Design the driven end of a conveyor roller in a dough machine. The roller's body is a stainless tube; this piece closes one end of it and carries bearing and chain wheel.

Distances are from the roller's middle:
- The tube, 80 mm outside, ends at 225. Its last 20 mm are bored to 72, and the wall there is at least 3.5.
- A side plate with a 35 mm hole has its outer face at 268.
- There a bearing ring begins, 20 mm bore, 28 outside, 24 long.
- The chain wheel's hub, 20 mm bore, lies between 293 and 320. Its key is 6 x 6 x 20, centred at 306.

The torque peaks at 45 N·m and must pass into the tube with no screws on the belt's side. Flour and damp dough are about. 180 a year.

All features share one axis, so the end is turned from stainless 304 bar in one piece: plug, neck and journal.

The plug is 72.08 mm across and 20 long, 0.08 larger than its bore, and is pressed in. For a 3.5 mm wall that gives about 20 MPa of pressure. With friction of 0.12 it holds over 300 N·m against the 45 needed, so there is no weld to warp the tube and no screw near the belt.

The neck is 27 mm, which passes the plate's 35 mm hole with 4 mm all round. It ends at 268 in a shoulder that meets the bearing ring but stays inside its 28 mm outside. The 20 mm journal runs on to 318.

A closed keyseat, 3.5 deep, lies from 296 to 316. At the peak the key carries 45 / 0.010 = 4.5 kN. Chamfers of 1 mm lead the plug into its bore and the bearing onto its journal.

CAD program (build123d, mm):

```python
"""Roller drive end."""

from functools import cache
from build123d import *

PLATE = 8
KEYS = {14: (5, 5, 3), 20: (6, 6, 3.5), 25: (8, 7, 4)}  # DIN 6885: width, height, depth in the shaft
KEY_LENGTHS = {14: 20, 20: 20, 25: 28}
INNER = 260
OUTER = INNER + PLATE
ROLLER_D = 80
ROLLER_FACE = 450
ROLLER_WALL = 5
PLUG = 20
SMALL_UNIT = (20, 28, 24, 71, 55, 9, 17, 8)
SMALL_NECK = 27
DRIVE_END, DRIVE_KEY = 318, OUTER + 38
ADD, CUT = Mode.ADD, Mode.SUBTRACT


def outline(points):
    """A polygon; a corner with a third number is rounded by it."""
    with BuildSketch() as sketch:
        Polygon(*[p[:2] for p in points], align=None)
        for p in points:
            if len(p) > 2:
                fillet(sketch.vertices().sort_by_distance((p[0], p[1], 0))[0], p[2])
    return sketch.sketch


def slots(plane, points, travel, width, depth, angle=0):
    with BuildSketch() as sketch:
        with Locations(*points):
            SlotCenterToCenter(travel, width, rotation=angle)
    extrude(plane * sketch.sketch, amount=depth, dir=plane.z_dir, mode=CUT)


def turned(profile, mode=ADD):
    """Revolves (radius, z) points about z."""
    revolve(Plane.XZ * outline(profile), Axis.Z, mode=mode)


def stepped(start, *steps, lead=1, root=0):
    """A shaft's profile from (diameter, end) steps, with a lead-in chamfer at both ends; root rounds the last shoulder's corner."""
    points, z = [], start
    for d, end in steps:
        points += [(d / 2, z), (d / 2, end)]
        z = end
    if root:
        points[-2] += (root,)
    first, last = points[0][0], points[-1][0]
    return [(0, start), (first - lead, start), (first, start + lead), *points[1:-1], (last, z - lead), (last - lead, z), (0, z)]


def keyseats(d, places, length=None):
    """Closed keyseats toward +x in a shaft along z."""
    width, height, depth = KEYS[d]
    slots(Plane.YZ.offset(d / 2 - depth), [(0, z) for z in places], (length or KEY_LENGTHS[d]) - width, width, height, 90)


PLUG_D = ROLLER_D - 2 * ROLLER_WALL + 2


def roller_end(length, neck=(SMALL_NECK, OUTER), bore=SMALL_UNIT[0], root=0):
    turned(stepped(ROLLER_FACE / 2 - PLUG, (PLUG_D + 0.08, ROLLER_FACE / 2), neck, (bore, length), root=root))  # 0.08 tight in the shell


@cache
def make_roller_drive_end():
    with BuildPart() as end:
        roller_end(DRIVE_END)
        keyseats(20, [DRIVE_KEY])
    return end.part


result = make_roller_drive_end()
```
